In each pod of a toy quadcopter one part must hold the motor and the rotor's two bearings in line; 200,000 are needed a year. Take the rotor axis as x = 0, x outward, heights from the ground. The motor's axis is at x = -19.25, its face at 130 mm, its can 20.1 mm round with flats 15.1 mm apart. It must lift out upward with its 6.8 mm pinion on and be cooled along the flats. Bearings, 4 x 9 x 4 mm, start at 128 and 152 mm, with a 6 mm spacer tube between their inner rings. Above 128 mm the shell leaves 47 mm round the rotor axis and 24 mm round the motor's. Cap screws come down at (0, ±12.5), the cap's seat at 147.5 mm. Four 2 mm screws pass up at radius 21 mm, at ±48° and ±112°; the outer pair fixes a guard, whose prongs rest at 134.2 mm, 16.7 to 20.3 mm to each side of y = 0, with their tips at x = -4; the inner pair fixes the upper shell, whose bosses end at 134 mm. Design lift is 2.7 N and peak rotor torque 0.045 N·m, beside a warm motor in damp air.

Gear centres and bearing seats depend on this one part, so it must keep its size in heat and damp. Nylon with 30% glass does that better than plain nylon, and it stays stiff beside the motor.

A 1.9 mm floor, 46 mm across, carries a bearing tower and a motor pocket. Four ribs in the pocket are 0.08 mm tight on the can. They centre the motor, yet it pulls out by hand. A 7.2 mm hole lets the pinion through, and slots beside the flats lead the air down.

The bearing seats are 8.92 mm, a light press. Lift pushes the lower bearing against a shoulder. The upper seat is 0.3 mm deeper than its bearing needs, so the spacer sets the position and the balls carry no clamping force.

Posts take the cap screws in 1.7 mm pilots, since filled nylon yields less than ABS. Ribs tie the posts to the tower, and two more bear the guard's prongs. Core pins from both ends form the seats on one line.

The part in build123d (millimetres):

```python
"""Gear frame."""

import math
from functools import cache
from build123d import *

SEAM = 134  # height at which the shells meet
WALL = 1.1
GAP = 0.2  # between mouldings
DRAFT = 1
CORE_DRAFT = 0.6  # ribs, bosses and bores
PILOT = 1.6
CLEARANCE = 2.3
POD_FLOOR = 127
CAP_SCREW_Y = 12.5
POD_SCREW_R, POD_SCREW_ANGLES = 21, [48, -48, 112, -112]  # two into the guard, two into the upper shell
POD_SCREWS = [(POD_SCREW_R * math.cos(math.radians(a)), POD_SCREW_R * math.sin(math.radians(a))) for a in POD_SCREW_ANGLES]
MODULE = 0.5
PINION_TEETH = 11
GEAR_TEETH = 66
MOTOR_X = -MODULE * (PINION_TEETH + GEAR_TEETH) / 2
MOTOR_D = 20.1
MOTOR_FLATS = 15.1
PINION_WAY = 7.2  # a motor lifts out with its pinion on
MOTOR_GRIP, GRIP_RIB, GRIP_ANGLES = 0.08, 1.2, [20, -20, 160, -160]  # four ribs in the pocket are this tight on the can, and so keep the pinion in mesh
AIR_WAY = (4.5, 7, 11.5)  # beside each flat of the can: half length, inner and outer side
FRAME_FOOT, MOTOR_FACE, FRAME_R, POCKET_TOP = POD_FLOOR + WALL, 130, 23, 140
BEARING_D = 9
BEARING_WIDTH = 4
BEARING_LEVELS = [128, 152]
SEAT_RELIEF = 0.3
CAP_POST_TOP, CAP_POST, CAP_PILOT, FILLED_PILOT = 147.5, 4.6, 8, 1.7  # glass-filled nylon takes a wider pilot
TONGUE_HALF = 20.3
PRONG_TIP = -4
SUBTRACT, INTERSECT = Mode.SUBTRACT, Mode.INTERSECT


def tan(degrees):
    return math.tan(math.radians(degrees))


def oblong(x0, x1, y0, y1):
    return [(x0, y0), (x1, y0), (x1, y1), (x0, y1)]


def outline(points, z, inset=0):
    """The corners of a polygon at height z, drawn in by inset."""
    p = [Vector(x, y, z) for x, y in points]
    up = Vector(0, 0, sum(a.cross(b).Z for a, b in zip(p, p[1:] + p[:1]))).normalized()
    inward = [up.cross(b - a).normalized() for a, b in zip(p, p[1:] + p[:1])]
    return [c + (m + n) * (inset / (1 + m.dot(n))) for c, m, n in zip(p, inward[-1:] + inward, inward)]


def faceted(first, second):
    """A solid of flat faces between two polygons."""
    first, second, facets = [Vector(p) for p in first], [Vector(p) for p in second], []
    for a, b, c, d in zip(first, first[1:] + first[:1], second[1:] + second[:1], second):
        if abs((b - a).cross(c - a).normalized().dot(d - a)) < 1e-8:
            facets.append((a, b, c, d))
        else:
            facets += [(a, b, c), (a, c, d)] if (c - a).length < (d - b).length else [(a, b, d), (b, c, d)]
    return Solid(Shell([Face(Wire.make_polygon(facet)) for facet in [first, second, *facets]]))


def slab(points, root, tip, draft=DRAFT, inset=0, radius=0):
    """An outline extruded from z = root, narrowing toward z = tip."""
    if not radius:
        return faceted(outline(points, root, inset), outline(points, tip, inset + abs(tip - root) * tan(draft)))
    face, way = Face(Wire.make_polygon(outline(points, root, inset))), Vector(0, 0, tip - root)
    face = face.fillet_2d(radius - inset, face.vertices())
    return Solid.extrude_taper(face if face.normal_at().dot(way) > 0 else -face, way, draft) if draft else Solid.extrude(face, way)


def peg(d, root, tip, at=(0, 0), draft=CORE_DRAFT):
    """A round boss or core pin, d across at z = tip and thicker toward z = root."""
    plane, length = Plane((*at, root), z_dir=(0, 0, tip - root)), abs(tip - root)
    return Solid.make_cone(d / 2 + length * tan(draft), d / 2, length, plane) if draft else Solid.make_cylinder(d / 2, length, plane)


def turned(profile, at=(0, 0)):
    """A profile of (radius, z) revolved about an upright axis."""
    return Solid.revolve(Face(Wire.make_polygon([(r, 0, z) for r, z in profile])), 360, Axis.Z).translate((*at, 0))


def pilot(mouth, floor, at=(0, 0), d=PILOT):
    """The cored hole for a tapping screw, with its lead-in."""
    way = math.copysign(1, floor - mouth)
    return turned([(0, mouth - way), (1.05, mouth - way), (1.05, mouth), (d / 2, mouth + 0.3 * way), (d / 2, floor), (0, floor)], at)


def cap_screws():
    return [(0, s * CAP_SCREW_Y) for s in (1, -1)]


def motor_section(z, grow=0):
    with BuildSketch(Plane.XY.offset(z)) as section:
        Circle(MOTOR_D / 2 + grow)
        Rectangle(2 * MOTOR_D, MOTOR_FLATS + 2 * grow, mode=INTERSECT)
    return section.sketch


@cache
def make_gear_frame():
    """Glass-filled, so that damp and the motor's heat change the gears' centres and the seats less than in plain nylon"""
    low, high = BEARING_LEVELS
    top, floor, seat, bore = high + BEARING_WIDTH, high - SEAT_RELIEF, (BEARING_D - 0.08) / 2, BEARING_D / 2 - 0.7
    posts, (half, inner, outer), rib = cap_screws(), AIR_WAY, GRIP_RIB / 2
    with BuildPart() as frame:
        add([peg(2 * FRAME_R, FRAME_FOOT, MOTOR_FACE, draft=0), peg(12, low, top)])
        extrude(Pos(MOTOR_X, 0) * motor_section(FRAME_FOOT, 1.35), POCKET_TOP - FRAME_FOOT, taper=CORE_DRAFT)
        extrude(Pos(MOTOR_X, 0) * motor_section(POCKET_TOP, 0.15), MOTOR_FACE - POCKET_TOP, taper=CORE_DRAFT, mode=SUBTRACT)
        grip = turned([(0, MOTOR_FACE), (rib, MOTOR_FACE), (rib, POCKET_TOP - 1), (rib / 2, POCKET_TOP), (0, POCKET_TOP)], ((MOTOR_D - MOTOR_GRIP) / 2 + rib, 0))
        add([Pos(MOTOR_X, 0) * Rot(Z=angle) * grip for angle in GRIP_ANGLES])
        add([peg(CAP_POST, FRAME_FOOT, CAP_POST_TOP, at) for at in posts] + [peg(4.6, FRAME_FOOT, SEAM + GAP * (x > 0), (x, y)) & peg(2 * FRAME_R - 0.2, FRAME_FOOT, SEAM + 1, draft=0) for x, y in POD_SCREWS])
        add([slab(oblong(-0.7, 0.7, -CAP_SCREW_Y, CAP_SCREW_Y), MOTOR_FACE - 1, CAP_POST_TOP - 2, CORE_DRAFT), slab(oblong(-8.6, 0, -0.7, 0.7), MOTOR_FACE - 1, POCKET_TOP - 1, CORE_DRAFT),
             slab(oblong(0, POD_SCREW_R, -0.7, 0.7), MOTOR_FACE - 1, SEAM + GAP)])  # ribs
        add([slab(oblong(PRONG_TIP + 1, PRONG_TIP + 2.6, s * (CAP_SCREW_Y + 2.6), s * TONGUE_HALF), MOTOR_FACE - 1, SEAM + GAP) for s in (1, -1)])  # bear the guard's prongs
        add(turned([(0, low), (seat + 0.2, low), (seat, low + 1.1), (seat, low + BEARING_WIDTH), (bore - 0.3, low + BEARING_WIDTH), (bore, floor), (seat, floor), (seat, top - 1.1), (seat + 0.2, top), (0, top)]), mode=SUBTRACT)
        add([cut for at in posts for cut in (pilot(CAP_POST_TOP, CAP_POST_TOP - CAP_PILOT, at, FILLED_PILOT), peg(CLEARANCE, FRAME_FOOT - 1, CAP_POST_TOP - CAP_PILOT - WALL, at))], mode=SUBTRACT)
        add([peg(CLEARANCE, FRAME_FOOT - 1, SEAM + 1, at, 0) for at in POD_SCREWS], mode=SUBTRACT)
        add(peg(PINION_WAY, MOTOR_FACE + 1, FRAME_FOOT - 1, (MOTOR_X, 0), 0), mode=SUBTRACT)
        add([slab(oblong(MOTOR_X - half, MOTOR_X + half, s * inner, s * outer), POCKET_TOP + 1, FRAME_FOOT - 1, CORE_DRAFT) for s in (1, -1)], mode=SUBTRACT)  # all cooling air leaves along the can's bare flats
    return frame.part


result = make_gear_frame()
```
